- Lower half of the gearbox that wags a toy cat's tail; a lid closes it at z = 0 and brings three 2 mm screws.
- Datum: output axis at x = y = 0, z up.
- Output shaft, 8 across, leaves downward; its 19 mm flange has its underside at z = -8.8. It carries a gear 24.7 across, from z = -7.2 to -2.6.
- One gear turns on a fixed steel pin, 2 x 18, at (-7.45, 12.9); gear underside z = -6.5, 7.2 across up to z = -1.5, and 15 across from there to z = 1.5.
- Motor along x at y = 22.4, z = 0: 20.1 across, 15.1 over its flats (top and bottom), 25 long. Front face x = 6.05, toward -x, with a nose of 6.15 x 1.7 and a shaft that carries a worm, 6 across, as far as x = -12.45; rear boss 10 x 2.3. Tags leave the rear, below the boss.
- Worst load: 0.4 N m on the shaft, 33 N on the gear's teeth.
- Greased inside, loose hair outside. Quiet running matters.
- Room: 60 x 60, and 13 below z = 0.
- 20,000 a year.

The pin and the shaft have to stay parallel under 33 N, so both are held by one moulded ABS tub with 1.6 mm walls and its floor at z = -9.

The floor alone is too thin to grip a pin. A boss rises to just under the gear, and a blister outside lets the seat go down to z = -10.65. Less the chamfers, that gives 3.5 mm of press in a 1.97 mm hole. The shaft runs in an 8.2 mm bore, lengthened by a collar outside.

A rib with a 6.3 mm seat holds the motor's nose and the end wall holds its rear boss. The flats stay 1.45 mm off the floor, which leaves room for a foam pad against noise. A window 7.6 mm wide lets the tags out.

Three screw bosses stand at the corners. Each ends in a 3.75 mm spigot, 1.2 mm high, so the lid is located before the screws bite.

The model, in build123d:

```python
"""Tail gear case."""

import math
from build123d import *

DRAFT, SHELL_DRAFT = 0.6, 1
WALL = 2
RIB = 1.3
PLAY, FIT = 0.1, 0.15               # on each side of a running fit; across a fit that only slips together
BIG, SMALL = 2.6, 2.0               # thread-forming screws
PILOT = {BIG: 2.1, SMALL: 1.6}
CLEAR = {BIG: 2.9, SMALL: 2.3}
WELL, WELL_BOSS = {BIG: 5.4, SMALL: 4.2}, {BIG: 8.2, SMALL: 6.6}            # the counterbore for a head, and the boss round it
HEAD_SEAT = 3.5
SPIGOT = 1.2
LEAD_IN, FUNNEL = 0.3, 0.6          # chamfers: at bores and spigots; where a piece has to find its way unseen
MODULE = 0.5
PINION_TEETH, WORM_WHEEL_TEETH, WHEEL_TEETH, OUTPUT_TEETH = 12, 28, 34, 48   # 28 x 48 / 12 = 112 : 1 in this gearbox
WORM_D = 5
WORM_AHEAD = 13.5
MOTOR_LENGTH = 25
MOTOR_NOSE = (6.15, 1.7)
MOTOR_TAIL = (10, 2.3)
TERMINAL_WINDOW = (7.6, 8.4)
CASE_ROOM, CASE_WALL, CASE_CORNER, CASE_EDGE = 9, 1.6, 4.2, 1.2
CASE_HALF = CASE_ROOM + CASE_WALL
PIN_LENGTH = 18
PIN_FOOT = -8.6
PIN_BOSS = 4.4
END_PLAY = 0.15
PIN_SEAT, PIN_GRIP, PIN_HOLE = 1.97, 4, 2.1                                 # the pin's hole in the case, its least depth with the chamfers, and the looser hole in the lid
WORM_WHEEL_Z = (-1.5, 1.5, 6.5)     # underside, top of the wheel, top of the pinion; here the gear lies the other way up
SHAFT_END = 20
KEY_D = 8
STUB_D = 4
SENSOR_Z = 12


def polar(radius, degrees, about=(0, 0)):
    return about[0] + radius * math.cos(math.radians(degrees)), about[1] + radius * math.sin(math.radians(degrees))


MESH_IN = 0.1                       # the pins stand this much closer, since the load pushes the gears apart by their play
OUTPUT_CENTRES, STAGE_CENTRES = (MODULE * (teeth + PINION_TEETH) / 2 - MESH_IN for teeth in (OUTPUT_TEETH, WHEEL_TEETH))
WORM_CENTRES = (MODULE * WORM_WHEEL_TEETH + WORM_D) / 2
TAIL_WAY = 120
TAIL_FIRST = polar(OUTPUT_CENTRES, TAIL_WAY)
OUTPUT_BAY = 14.6
WORM_WHEEL_BAY = 9.8
MOTOR_BAY = 13.8
MOTOR_END = WORM_AHEAD + MOTOR_LENGTH + 2 * PLAY + CASE_WALL
TAIL_RIGHT, TAIL_LEFT, TAIL_TOP = TAIL_FIRST[0] + MOTOR_END - CASE_CORNER, TAIL_FIRST[0] - WORM_WHEEL_BAY + CASE_CORNER, TAIL_FIRST[1] + WORM_CENTRES + MOTOR_BAY - CASE_CORNER
TAIL_CASE_SCREWS = [(TAIL_RIGHT, 8), (TAIL_LEFT, TAIL_TOP), (TAIL_LEFT, CASE_CORNER - OUTPUT_BAY + 1)]
TAIL_CASE = [(0, 0, OUTPUT_BAY), *((*p, CASE_CORNER) for p in (TAIL_CASE_SCREWS[0], (TAIL_RIGHT, TAIL_TOP), *TAIL_CASE_SCREWS[1:]))]


def post(at, d, tip, root, draft=DRAFT, plane=Plane.XY):
    """A boss or a core pin along the plane's normal, d across at its tip and growing toward its root."""
    length = abs(root - tip)
    base = Plane(plane.from_local_coords((*at, tip)), plane.x_dir, plane.z_dir * math.copysign(1, root - tip))
    return Solid.make_cone(d / 2, d / 2 + length * math.tan(math.radians(draft)), length, base) if draft else Solid.make_cylinder(d / 2, length, base)


def bore(at, d, start, end, plane=Plane.XY):
    return post(at, d, start, end, 0, plane)


def pilot(at, size, mouth, end, plane=Plane.XY):
    """The cored hole for a thread-forming screw, which narrows from its mouth."""
    return post(at, PILOT[size] + PLAY - 2 * abs(end - mouth) * math.tan(math.radians(DRAFT)), end, mouth, plane=plane)


def lead_in(at, d, mouth, way, size=LEAD_IN, plane=Plane.XY):
    """The countersink at the mouth of a hole, which runs that way along the plane's normal."""
    return post(at, d - 2 * PLAY, mouth + way * (size + PLAY), mouth, 45, plane)


def spigot(at, d, root, tip, plane=Plane.XY):
    """A round locating boss with a chamfered tip."""
    shoulder = tip + math.copysign(LEAD_IN, root - tip)
    return bore(at, d, root, shoulder, plane) + post(at, d - 2 * LEAD_IN, tip, shoulder, 45, plane)


def rib(x, y, tip, root, plane=Plane.XY, draft=DRAFT):
    """A rib along the plane's normal, between those limits at its tip and growing toward its root."""
    def outline(z, grown):
        (x0, x1), (y0, y1) = sorted(x), sorted(y)
        return Wire.make_polygon([plane.from_local_coords((u, v, z)) for u, v in ((x0 - grown, y0 - grown), (x1 + grown, y0 - grown), (x1 + grown, y1 + grown), (x0 - grown, y1 + grown))])
    return Solid.make_loft([outline(tip, 0), outline(root, abs(root - tip) * math.tan(math.radians(draft)))], ruled=True)


def about(middle, width):
    return middle - width / 2, middle + width / 2


def belt(circles, inset=0.0):
    """The face inside a belt laid anticlockwise round the circles (x, y, radius)."""
    ways = [math.degrees(math.atan2(b[1] - a[1], b[0] - a[0]) - math.acos((a[2] - b[2]) / math.dist(a[:2], b[:2]))) for a, b in zip(circles, circles[1:] + circles[:1])]
    arcs = [[polar(r - inset, start + (end - start) % 360 * share, (x, y)) for share in (0, 0.5, 1)] for (x, y, r), start, end in zip(circles, ways[-1:] + ways, ways)]
    return Face(Wire([edge for arc, after in zip(arcs, arcs[1:] + arcs[:1]) for edge in (Edge.make_three_point_arc(*arc), Edge.make_line(arc[2], after[0]))]))


def slab(face, plane, start, end, taper=0.0):
    """The face, laid in the plane at start and drawn along its normal to end."""
    with BuildPart() as block:
        extrude(plane.offset(start) * face, abs(end - start), dir=plane.z_dir * math.copysign(1, end - start), taper=taper)
    return block.part.solid()


def dish(face, plane, depth, edge):
    """A drafted block on the face, with its far edge rounded."""
    with BuildPart() as block:
        add(slab(face, plane, 0, depth, SHELL_DRAFT))
        fillet(block.faces().sort_by(Axis(plane.origin, plane.z_dir * math.copysign(1, depth)))[-1].edges(), edge)
    return block.part.solid()


def motor_place(first):
    """The motor's face, for the worm wheel at first. The shaft points along -X."""
    return Plane((first[0] + WORM_AHEAD, first[1] + WORM_CENTRES, 0), (0, -1, 0), (-1, 0, 0))


def pin_foot(low):
    """The bottom of the pin's seat under a gear with that underside."""
    return min(PIN_FOOT, low - END_PLAY - PIN_GRIP)


def terminal_window(motor):
    return rib(about(motor.origin.X + MOTOR_LENGTH + 1, 4), about(motor.origin.Y, TERMINAL_WINDOW[0]), -TERMINAL_WINDOW[1], 0)


TAIL_GEARS = [(TAIL_FIRST, -WORM_WHEEL_Z[2], -WORM_WHEEL_Z[0])]
outline = TAIL_CASE
screws = TAIL_CASE_SCREWS
gears = TAIL_GEARS
side = -1

motor, floor, dowel = motor_place(gears[0][0]), side * CASE_ROOM, WELL[SMALL] - 3 * PLAY
with BuildPart() as case:
    add(dish(belt(outline), Plane.XY, side * CASE_HALF, CASE_EDGE))
    add(dish(belt(outline, CASE_WALL), Plane.XY, floor, CASE_EDGE / 2), mode=Mode.SUBTRACT)
    add([post(at, WELL_BOSS[SMALL], 0, floor) for at in screws])
    add([post(at, PIN_BOSS, (low, top)[side > 0] + side * END_PLAY, floor) for at, low, top in gears])
    add(rib(about(motor.origin.X - PLAY - RIB / 2, RIB), (motor.origin.Y - MOTOR_NOSE[0], motor.origin.Y + MOTOR_BAY - 1), 0, floor))
    if side < 0:
        add([spigot(at, dowel - FIT, 0, SPIGOT) for at in screws] + [post(at, PIN_BOSS, pin_foot(low) - SPIGOT, -CASE_HALF) for at, low, _ in gears if pin_foot(low) < PIN_FOOT])
        add(post((0, 0), KEY_D + 2 * CASE_WALL, -CASE_HALF - SPIGOT, -CASE_HALF))
        add([pilot(at, SMALL, SPIGOT, floor) for at in screws], mode=Mode.SUBTRACT)
        add([cut for at, low, _ in gears for cut in (bore(at, PIN_SEAT, pin_foot(low), 0), lead_in(at, PIN_SEAT, low - END_PLAY, -1))], mode=Mode.SUBTRACT)
        add([bore((0, 0), KEY_D + 2 * PLAY, 0, -SHAFT_END), lead_in((0, 0), KEY_D + 2 * PLAY, floor, -1), terminal_window(motor)], mode=Mode.SUBTRACT)
    else:
        add(post((0, 0), STUB_D + 2 * WALL, SENSOR_Z, CASE_HALF))
        add([cut for at in screws for cut in (bore(at, dowel, 0, SPIGOT + PLAY), lead_in(at, dowel, 0, 1), bore(at, CLEAR[SMALL], 0, HEAD_SEAT), post(at, WELL[SMALL], HEAD_SEAT, CASE_HALF))], mode=Mode.SUBTRACT)
        add([cut for at, low, top in gears for cut in (post(at, PIN_HOLE, pin_foot(low) + PIN_LENGTH + 2 * PLAY, 0), lead_in(at, PIN_HOLE, top + END_PLAY, 1, FUNNEL))], mode=Mode.SUBTRACT)
        add([bore((0, 0), STUB_D + FIT, 0, SHAFT_END), lead_in((0, 0), STUB_D + FIT, floor, 1)], mode=Mode.SUBTRACT)       # this branch makes the lid, and is not run here
    add([bore((0, 0), MOTOR_NOSE[0] + FIT, 0, 2, motor), bore((0, 0), MOTOR_TAIL[0] + FIT, -MOTOR_LENGTH, -MOTOR_LENGTH - 3, motor)], mode=Mode.SUBTRACT)

result = case.part
```
